We need the blue ring between a gripper's aluminium body and its black cap. It must hold itself to the body, hold the cap, and close the foot of the cap's two jaw slots.

Datum: centre of the body's shoulder, Z up. The body is 24 x 14 mm with narrow sides crowned to 36 mm radius. Its neck is 17.5 x 11.6 mm, with a groove 1.3 mm high and 0.5 mm deep at the foot of each broad side. The cap's rim rests at Z 2. Its slots are 3.2 mm wide, and beside each slot two hooks reach down to Z 0.1, between X 9 and 10.1 mm, with catches at Z 1.1 facing each other. Four keys on the cap, at X ±9 to 9.7 mm and Y ±4.4 to 5.8 mm, reach down inside the ring to Z 0.5, and the ring must keep them, and so the cap's walls, from spreading. Jaw hubs of 5.8 mm radius turn about X ±6, Z 8.7. An open jaw's neck comes down to Z 4.7.

It is pushed on from above, once. The mould may have no slides. 8,000 a year.

The ring must stretch over the neck and then stay, so it is moulded in PA6, already coloured. It is 2 mm high and follows the body's outline 0.1 mm inside it. Its opening of 20.4 x 11.8 mm also takes the cap's four keys, with 0.1 mm of play at each long wall.

Two barbs snap into the neck's grooves. They are only 6 mm long, in the middle of walls that span 20.4 mm, so the 1 mm walls can bow. Passing the neck takes 0.4 mm of bow, a strain of about 12 x 1 x 0.4 / 20.4² = 1.2%.

A 3 mm wide tongue at each end fills the cap's slot up to Z 4.4, 0.3 mm below the open jaw. Its inner side is cut to a 6.05 mm radius round the hub. Each tongue overhangs the ring's opening, and its underside at Z 1.2 is the ledge for the cap's hooks. The barbs' tops lie at the same height, so one stepped parting face forms both without slides.

The part in FreeCAD (millimetres):

```python
"""Band."""

from math import sqrt

import FreeCAD as App
import Part
from FreeCAD import Vector

WIDTH, DEPTH = 24, 14
SIDE_R = 36  # crown of the narrow sides
EDGE = 0.2  # edge break
MOULD_PLAY = 0.2  # across moulded diameters
PIVOT_X, PIVOT_Z = 6, 39.5
BODY_H = 30.8
NECK_L = 17.5
NECK_W = 11.6
CATCH_W = 1.3
NECK_Y = NECK_W / 2
HUB_R = 5.8
HUB_CLEAR = 0.15  # round the hub's rim; the tongues add COVER_PLAY to it
COVER_INSET, COVER_CORNER_R = 0.1, 0.6
BAND_H, COVER_PLAY = 2, MOULD_PLAY / 2
TONGUE_W, TONGUE_TOP, TONGUE_EDGE = 3, 4.4, 0.3
CAP_RIB_X = NECK_L / 2 + COVER_PLAY
BARB_H, BARB_LAND, SNAP_PLAY = 0.5, 0.3, 0.1  # the band snaps on the neck, and the cap under the tongues
BAND_BARB_L, BAND_OPENING_L, BAND_OPENING_R = 6, 20.4, 0.4  # the barbs are short, so that the band's walls can bow over the neck
BAND_CATCH = CATCH_W - SNAP_PLAY  # top of the band's barbs, and underside of its tongues


def sag(offset, radius):
    """How far an arc falls away from its crown at that offset."""
    return radius - sqrt(radius**2 - offset**2)


def round_corners(prism, radius):
    """Fillet the upright edges of a prism."""
    height = prism.BoundBox.ZLength
    return prism.makeFillet(radius, [e for e in prism.Edges if e.BoundBox.ZLength > height / 2])


def outline(inset, corner, height):
    """The plan, raised to a height: flat front and rear, crowned sides."""
    crown, y = WIDTH / 2 - inset, DEPTH / 2 - inset
    x = crown - sag(y, SIDE_R - inset)
    wire = Part.Wire([
        Part.LineSegment(Vector(-x, -y, 0), Vector(x, -y, 0)).toShape(),
        Part.Arc(Vector(x, -y, 0), Vector(crown, 0, 0), Vector(x, y, 0)).toShape(),
        Part.LineSegment(Vector(x, y, 0), Vector(-x, y, 0)).toShape(),
        Part.Arc(Vector(-x, y, 0), Vector(-crown, 0, 0), Vector(-x, -y, 0)).toShape(),
    ])
    return round_corners(Part.Face(wire).extrude(Vector(0, 0, height)), corner)


def barbs(wall, catch, length):
    """Two barbs that face each other from walls at -wall and wall: a ramp below, a land, and a square catch on top."""
    profile = [(wall, 0), (wall, catch), (wall - BARB_H, catch), (wall - BARB_H, catch - BARB_LAND), (wall, 0)]
    pair = []
    for side in (-1, 1):
        wire = Part.makePolygon([Vector(-length / 2, side * y, z) for y, z in profile])
        pair.append(Part.Face(wire).extrude(Vector(length, 0, 0)))
    return pair


# Two tongues close the cap's slots and run in under the hubs; the cap's hooks catch beneath them
plan = outline(COVER_INSET, COVER_CORNER_R, TONGUE_TOP)
tongues = []
for side in (-1, 1):
    block = Part.makeBox(
        WIDTH / 2 - CAP_RIB_X, TONGUE_W, TONGUE_TOP - BAND_CATCH,
        Vector(CAP_RIB_X if side > 0 else -WIDTH / 2, -TONGUE_W / 2, BAND_CATCH),
    )
    tongue = plan.common(block).Solids[0]
    tip = [
        e for e in tongue.Edges
        if e.CenterOfMass.z > TONGUE_TOP - 1e-4 and abs(e.CenterOfMass.x) > WIDTH / 2 - 2 * EDGE
    ]
    tongue = tongue.makeFillet(TONGUE_EDGE, tip)
    hub = Part.makeCylinder(
        HUB_R + HUB_CLEAR + COVER_PLAY, 2 * TONGUE_W,
        Vector(side * PIVOT_X, -TONGUE_W, PIVOT_Z - BODY_H), Vector(0, 1, 0),
    )
    tongues.append(tongue.cut(hub))

opening_w = NECK_W + 2 * COVER_PLAY
opening = Part.makeBox(BAND_OPENING_L, opening_w, BAND_H + 2, Vector(-BAND_OPENING_L / 2, -opening_w / 2, -1))
band = outline(COVER_INSET, COVER_CORNER_R, BAND_H).cut(round_corners(opening, BAND_OPENING_R))
band = band.multiFuse(tongues + barbs(NECK_Y + COVER_PLAY, BAND_CATCH, BAND_BARB_L)).removeSplitter()

result = band
Part.show(result)
```
